Two driven wheels move an indoor robot over painted concrete. Each has a plain aluminium rim that needs a gripping, quiet tread.

- Rim: 166 mm diameter, 45 mm wide, with a 0.5 mm chamfer at each edge and no flanges or grooves.
- Rolling diameter: 200 mm, fixed by the axle's height.
- The tread must stay within the rim's width, because the rims' outer faces set the robot's overall width.
- Load: 235 N on each wheel, more on bumps.
- Drive and braking torque: up to 21 N m.
- Speed: up to 1.3 m/s; frequent turns on the spot.
- It crosses 10 mm metal door sills, sometimes at a slant.
- It must not creep or come off the rim.

200 a year.

A flat rim gives a separate tyre nothing to hold on to, so the rubber is pressed and cured directly on the wheel, which stands in the mould. The bond then carries the torque. At the rim 21 N m is 21 / 0.083 = 253 N, spread over π × 166 × 44 = 22,900 mm²: about 0.01 MPa.

The two given diameters leave 17 mm of rubber, which softens the knock of a sill.

The tread is 44 mm wide and stops 0.5 mm short of the rim's face at each side, where the chamfer begins. The mould closes on the bare chamfers, and the rubber stays within the rim.

Both outer corners have a 9 mm radius. They leave a flat tread 26 mm wide and no sharp edge to tear when the wheel turns on the spot or meets a sill at a slant.

The part in CadQuery (millimetres):

```python
"""Tyre. z runs outward along the axle; the rim's faces lie at z = 50 and z = 95."""

import cadquery as cq

TYRE_D = 200
TYRE_W = 45
WHEEL_FACE = 230
ARM_X = 135
RIM_D = 166

WHEEL_OUT = WHEEL_FACE - ARM_X


def make_tyre():
    back = WHEEL_OUT - TYRE_W + 0.5
    width = WHEEL_OUT - 0.5 - back
    return (
        cq.Workplane("XY", origin=(0, 0, back))
        .circle(TYRE_D / 2)
        .extrude(width)
        .edges("%CIRCLE")
        .fillet(9)
        .cut(cq.Workplane("XY", origin=(0, 0, back)).circle(RIM_D / 2).extrude(width))
    )


result = make_tyre()
```
